A gripper holds a brick between a fixed and a moving jaw. This is the moving one. It is pulled towards the fixed jaw and travels 40 mm.

Heights are from the top of the gripper's bed, sideways sizes from its centreline:
- A slider guides the jaw. Its end face is 20 mm square, from 16 to 36 mm up, with two M4 threads 29 mm up and 5 mm to each side.
- An actuator's rod, 12 mm thick, ends in the same plane, 44 mm to one side and 31 mm up, with an M6 thread.
- A rubber pad, 70 mm wide and 30 high, presses on the brick. Its middle is 37 mm below the datum.
- The brick's underside hangs 64 mm below the datum, and the jaw must stay out of the fresh mortar under it.
- Peak grip: 220 N.
- Wet mortar; 20 a year.

Slider, rod and pad all meet the jaw in one plane, so a flat plate joins them with no bend or weld. It is laser-cut from 6 mm aluminium 6061-T6, drilled and anodised. Wet mortar is alkaline and eats the anodised layer, so splashes must be rinsed off before they set.

The lower part is 70 mm wide, to back the whole pad. It ends 52 mm below the datum, 12 mm above the brick's underside and so clear of the mortar. Above that, the plate leans out to one side to reach the rod's 6.6 mm hole. Two 4.5 mm holes take the slider's screws.

The brick pushes the jaw away from the slider's end, so the grip bends the plate most at the slider's two screws, 66 mm above the pad's middle. Even if a strip only as wide as the slider, less the two holes, carried it all, the stress would be 220 × 66 / ((20 − 2 × 4.5) × 6² / 6) = 220 MPa, against about 240 for this alloy. The real section there is over 70 mm wide, and 58 mm without its three holes, which makes about 42 MPa.

The model, in build123d:

```python
"""Moving jaw. z = 0 is the top of the jaw bed."""

from build123d import *

PX = (1, 0, 0)
BOTH = (-1, 1)
ON_BASE = (Align.CENTER, Align.CENTER, Align.MIN)
CUT = Mode.SUBTRACT
CLEAR = {3: 3.4, 4: 4.5, 5: 5.5, 6: 6.6, 8: 9, 10: 11, 12: 13.5, 14: 15.5}
BED_T = 12
SLIDE_H = 16
SLIDER = (20, 20)
JAW_T = 6
JAW_DROP = 40
PAD = (4, 70, 30)
JAW_SCREW_Z = SLIDE_H + SLIDER[1] / 2 + 3
GRIP_ACTUATOR_AT = (34, -44, 31)


def aim(point, way):
    return Plane(origin=point, z_dir=way).location


def rounds(d, points, way, length, mode=Mode.ADD):
    with Locations(*[aim(p, way) for p in points]):
        Cylinder(d / 2, length, align=ON_BASE, mode=mode)


def holes(d, points, way, depth):
    rounds(d, points, way, depth, CUT)


def outline(points, radius=0, plane=Plane.XY):
    with BuildSketch(plane, mode=Mode.PRIVATE) as shape:
        Polygon(*points, align=None)
        if radius:
            fillet(shape.vertices(), radius)
    return shape.sketch


_, y, z = GRIP_ACTUATOR_AT
low, half = -BED_T - JAW_DROP, PAD[1] / 2
with BuildPart() as jaw:
    extrude(outline([(-half, low), (half, low), (half, -8), (14, z + 10), (y - 11, z + 10), (y - 11, z - 12), (-half, -8)], 3, Plane.YZ), JAW_T, dir=PX)
    holes(CLEAR[6], [(0, y, z)], PX, JAW_T)
    holes(CLEAR[4], [(0, j * 5, JAW_SCREW_Z) for j in BOTH], PX, JAW_T)

result = jaw.part
```
